- Lower half of the gearbox of a side brush on a floor robot.
- Datum: brush axis, z = 0 on the floor.
- Output: an 8 mm shaft in a bronze bush 8 x 12 x 10 mm, at z = 17.3 to 27.3. Peak 0.08 N m.
- Two gears turn on steel pins 2 x 20 mm that stand on z = 25: at (13.5, -3.6), gear underside at 27.3, tip radius about 15; and at (30.4, 2.5), underside at 33.4, tip radius about 12.5.
- Motor pinion at (22.9, 15.5).
- A flat cover closes the box at z = 44.6 and holds the pins' tops.
- Chassis posts at (1.5, 22.5), (42, 18) and (22, -25), tops at z = 42.6, for 2.6 mm screws.
- An 18 mm hole in the chassis surrounds the shaft. Toward (-0.73, -0.69) the chassis floor, at z = 17, starts to rise at 37 degrees 1.4 mm from the axis.
- Dust and hair below; 200,000 a year.

Bush, pins and posts must keep their places to each other, so one ABS moulding holds them all. It is a tub with 1.8 mm walls that wraps closely round the gears, parted at its rim.

A 16 mm boss reaches down through the chassis to z = 15.6. The bush drops in from above onto a lip 1.7 mm thick. Six ribs, 11.9 mm across, grip its 12 mm outside; they crush a little, so the bore needn't be exact.

The pin bores are 1.98 mm for a press fit. Their bosses end at 27.3 and 33.4, and so set the gears' heights. The shorter one grips only 2.3 mm of its pin, which therefore relies on the cover for its upper end.

A 1.7 mm chamfer round the foot clears the rising chassis floor by about 0.2 mm. Three ears rest on the posts, and the same screws can hold case and cover.

The part in build123d (millimetres):

```python
"""Right brush case."""

import math
from functools import cache
from build123d import *

WALL = 2
DRAFT = 1
GRIP = 0.02
CLEAR = 2.9
ADD = Mode.ADD
CUT = Mode.SUBTRACT
BELLY = 15
PINION, WHEEL_TEETH, BRUSH_TEETH, MODULES = 12, 48, 28, (0.5, 0.6, 0.7)
GEAR_PIN = 2
STAGES = [m * (PINION + WHEEL_TEETH) / 2 for m in MODULES]
BRUSH_TRAIN = (195, 160, 60)  # direction of each stage from the one before
BRUSH_CASE_Z, BRUSH_CASE_TOP, BRUSH_WALL, BRUSH_GEAR_Z, BRUSH_FIRST_Z = 25, 44.6, 1.8, 27.3, 33.4
BRUSH_EARS = [(-1.5, 22.5), (-42, 18), (-22, -25)]
BRUSH_SHAFT = 8
BRUSH_BUSH = (8, 12, 10)


def tan(degrees):
    return math.tan(math.radians(degrees))


def polar(r, degrees, about=(0, 0)):
    return about[0] + r * math.cos(math.radians(degrees)), about[1] + r * math.sin(math.radians(degrees))


def hull(*circles):
    """The outline stretched round circles (centre, radius), which are given anticlockwise."""
    normals = []
    for (a, ra), (b, rb) in zip(circles, circles[1:] + circles[:1]):
        normals.append(math.degrees(math.atan2(b[1] - a[1], b[0] - a[0]) - math.acos((ra - rb) / math.dist(a, b))))
    with BuildSketch() as plan:
        with BuildLine():
            for k, (centre, r) in enumerate(circles):
                after, r_after = circles[(k + 1) % len(circles)]
                CenterArc(centre, r, normals[k - 1], (normals[k] - normals[k - 1]) % 360)
                Line(polar(r, normals[k], centre), polar(r_after, normals[k], after))
        make_face()
    return plan.sketch


def prism(plan, z0, z1, taper=0, mode=ADD):
    """The plan at height z0, extruded to z1. Its sides lean in by taper on the way."""
    neutral, solids = Plane((0, 0, z0), z_dir=(0, 0, z1 - z0)), []
    for face in plan.faces():
        solid = Solid.extrude(face.moved(Pos(Z=z0)), (0, 0, z1 - z0))
        solids.append(solid.draft([f for f in solid.faces() if abs(f.normal_at().Z) < 0.5], neutral, taper) if taper else solid)
    add(solids, mode=mode)


def peg(d, z0, z1, taper=0, mode=ADD):
    """A round boss or hole of diameter d at z0, which narrows by taper toward z1."""
    base, h = Plane((0, 0, z0), z_dir=(0, 0, z1 - z0)), abs(z1 - z0)
    add(Solid.make_cone(d / 2, d / 2 - h * tan(taper), h, base) if taper else Solid.make_cylinder(d / 2, h, base), mode=mode)


BRUSH_SECOND = polar(MODULES[2] * (PINION + BRUSH_TEETH) / 2, BRUSH_TRAIN[0])
BRUSH_FIRST = polar(STAGES[1], BRUSH_TRAIN[1], BRUSH_SECOND)
BRUSH_MOTOR = polar(STAGES[0], BRUSH_TRAIN[2], BRUSH_FIRST)
BRUSH_EAR_Z = BRUSH_CASE_TOP - WALL
BRUSH_BOSS_Z, BRUSH_BUSH_Z = BELLY + 0.6, BRUSH_GEAR_Z - BRUSH_BUSH[2]


def brush_plan(inset=0):
    return hull(((0, 0), 13.6 - inset), (BRUSH_MOTOR, 14.4 - inset), (BRUSH_FIRST, 15.2 - inset), (BRUSH_SECOND, 17.7 - inset))


def brush_lid_plan():
    with BuildSketch() as plan:
        add(brush_plan())
        for x, y in BRUSH_EARS:
            add(hull(((x, y), 3.4), (((x + BRUSH_SECOND[0] - 4) / 2, (y + BRUSH_SECOND[1] + 4) / 2), 6)))
    return plan.sketch


@cache
def make_left_brush_case():
    floor = BRUSH_CASE_Z + BRUSH_WALL
    with BuildPart() as case:
        prism(brush_plan(), BRUSH_EAR_Z, BRUSH_CASE_Z, DRAFT)
        chamfer(case.edges().group_by(Axis.Z)[0], 1.7)
        prism(brush_lid_plan(), BRUSH_EAR_Z, BRUSH_CASE_TOP)
        prism(brush_plan(BRUSH_WALL), BRUSH_CASE_TOP, floor, DRAFT, CUT)
        peg(BRUSH_BUSH[1] + 4, BRUSH_CASE_Z, BRUSH_BOSS_Z, DRAFT)
        with BuildPart(mode=CUT):  # the bush's seat, with six crush ribs
            peg(BRUSH_BUSH[1] + 0.3, BRUSH_BUSH_Z, floor, -0.6)
            with PolarLocations(BRUSH_BUSH[1] / 2 + 0.55, 6):
                peg(1.2, BRUSH_BUSH_Z, BRUSH_BUSH_Z + 4, mode=CUT)
                peg(1.2, BRUSH_BUSH_Z + 4, floor - 1, 1.5, CUT)
        peg(BRUSH_SHAFT + 0.6, BRUSH_BOSS_Z, BRUSH_BUSH_Z, mode=CUT)
        for place, top in ((BRUSH_SECOND, BRUSH_GEAR_Z), (BRUSH_FIRST, BRUSH_FIRST_Z)):
            with Locations(place):
                peg(4.8, floor, top, DRAFT)
                peg(4.8, BRUSH_CASE_Z, BRUSH_CASE_Z - 1.5)
                peg(GEAR_PIN - GRIP, BRUSH_CASE_Z, top, mode=CUT)
                peg(1.2, BRUSH_CASE_Z - 1.5, BRUSH_CASE_Z, mode=CUT)
        with Locations(*BRUSH_EARS):
            peg(CLEAR, BRUSH_EAR_Z, BRUSH_CASE_TOP, mode=CUT)
    return case.part


part = make_left_brush_case()
about = Plane.YZ

with BuildPart() as other:
    mirror(part, about)

result = other.part
```
